Lower housing of a small one-way air valve on a solvent bottle. Air comes down past a rubber disc and leaves through this part. Datum: the face where the upper housing lands.

- Upper housing, PEEK: bore 10.3 mm across for 2 mm up, then 9.7 mm. Its ring seat, 7 mm outside, faces down 2.6 mm above the datum
- Rubber disc, 8 × 0.5 mm, alike on both faces. It must be held near centre, bowed 0.25 mm into the seat at its middle, and free to fold down at its edge
- Foot, PEEK: socket mouth 12.7 mm below the datum, 7.0 mm across, 6.3 mm deep; the last 1.4 mm is only 6.3 mm across
- Both joints permanent and airtight
- Air passage equal to a 2 mm bore or more
- Neighbouring nuts leave a space 14.9 mm across
- 20 N sideways, 20.3 mm above the datum
- Solvent vapour, 121 °C; 20,000 a year

The bow of 0.25 mm sets the valve's opening pressure, so the post that makes it must be true to the face that ends the weld. Injection moulding forms both in one core. The material is PEEK, like both neighbours, so that it welds to them.

The post is 1.6 mm across and ends 2.35 mm above the datum. With the seat at 2.6 mm, a 0.5 mm disc has only 0.25 mm of room and must bow by the other 0.25 mm. A bridge 1.2 mm wide and 4 mm high carries the post across the outlet bore and leaves an opening on each side.

The chamber is 8.4 mm across, so its wall centres the disc within about 0.2 mm and leaves its edge free. Round it a 10.2 mm spigot enters the upper housing and overlaps the narrower bore by 0.25 mm a side, which the ultrasonic weld melts. Below, a 7 mm spigot with a 4 mm bore enters the foot, whose narrow end it overlaps by 0.25 mm a side for the second weld; the knock puts about 22 MPa in it.

The model, in OpenSCAD:

```openscad
// Valve outlet. z = 0 is the underside of the wide body; the face where the upper housing lands is at z = 9.

$fn = 96;

DRAFT = 1;
FINE_DRAFT = 0.6;
EDGE = 0.3;
ROUND = 0.5;
WALL = 2;
SHEAR = 0.25;
SHEAR_H = 1.4;
MELT_TRAP = 0.85;
FLASH_H = 0.55;
WAIST_H = 3.7;
VALVE_D = 12.5;
SEAM_D = 11.6;
SEAM_H = 1;
OUTLET_H = 9;
WAIST_D = 7;
WAIST_BORE = 4;
SOCKET_DEPTH = 6.3;
WELD_D = 10.2;
WELD_H = 3.4;
CHAMBER_D = 8.4;
BRIDGE_T = 1.2;
BRIDGE_H = 4;
POST_D = 1.6;
SEAT_Z = 2.6;
MEMBRANE_T = 0.5;
PRELOAD = 0.25;

function lean(length, angle = DRAFT) = abs(length) * tan(angle);

// The arc of radius r that rounds corner p, on the way from a to b.
function fillet(a, p, b, r, steps = 16) =
    let (
        u = (a - p) / norm(a - p),
        v = (b - p) / norm(b - p),
        inward = (u + v) / norm(u + v),
        across = (v - u) / norm(v - u),
        half = acos(u * v) / 2,
        centre = p + inward * r / sin(half)
    )
    [for (i = [0 : steps])
        let (t = (90 - half) * (2 * i / steps - 1))
        centre + r * (across * sin(t) - inward * cos(t))];

// true draws the part after welding; set false for the mould, which gives the upper spigot its overlap
welded = true;

tip = -WAIST_H - SOCKET_DEPTH;
shoulder = OUTLET_H - SEAM_H;
step = OUTLET_H + WELD_H - SHEAR_H;
melted = welded ? SHEAR : 0;
top = step + SHEAR_H + (welded ? FLASH_H : 0);

// Corners of the section, as [radius, z]
waist_tip = [WAIST_D / 2 - lean(tip, FINE_DRAFT), tip];
waist_root = [WAIST_D / 2, 0];
valve_foot = [VALVE_D / 2 - lean(shoulder, FINE_DRAFT), 0];
valve_rim = [VALVE_D / 2, shoulder];
weld_r = WELD_D / 2 - lean(step - OUTLET_H, FINE_DRAFT);
flash_r = weld_r - melted;
chamber_rim = [CHAMBER_D / 2, top];
chamber_foot = [CHAMBER_D / 2 - lean(top - WALL, DRAFT), WALL];
bore_end = [WAIST_BORE / 2 - lean(WALL - tip, FINE_DRAFT), WALL];

module shell() {
    rotate_extrude()
        polygon(concat(
            // welded into the foot
            [
                [waist_tip[0] - MELT_TRAP, tip],
                [WAIST_D / 2 - lean(tip + MELT_TRAP, FINE_DRAFT), tip + MELT_TRAP]
            ],
            fillet(waist_tip, waist_root, valve_foot, ROUND),
            fillet(waist_root, valve_foot, valve_rim, ROUND),
            [
                valve_rim,
                [SEAM_D / 2, OUTLET_H],
                // welded into the inlet, whose step melts its end
                [WELD_D / 2, OUTLET_H],
                [weld_r, step],
                [flash_r, step],
                [flash_r - lean(top - EDGE - step, FINE_DRAFT), top - EDGE],
                [flash_r - lean(top - step, FINE_DRAFT) - EDGE, top],
                // its wall centres the membrane
                chamber_rim
            ],
            fillet(chamber_rim, chamber_foot, bore_end, WALL / 2),
            [
                bore_end,
                [WAIST_BORE / 2, tip]
            ]
        ));
}

// a bridge carries the post that bows the membrane into its seat
module bridge() {
    length = CHAMBER_D + WALL / 2;
    taper = 2 * lean(BRIDGE_H, FINE_DRAFT);
    translate([0, 0, WALL])
        linear_extrude(height = BRIDGE_H, scale = [1 - taper / BRIDGE_T, 1 - taper / length])
            square([BRIDGE_T, length], center = true);
}

module post() {
    h = OUTLET_H + SEAT_Z - MEMBRANE_T + PRELOAD - WALL;
    translate([0, 0, WALL])
        cylinder(h = h, d1 = POST_D + 2 * lean(h, FINE_DRAFT), d2 = POST_D);
}

union() {
    shell();
    bridge();
    post();
}
```
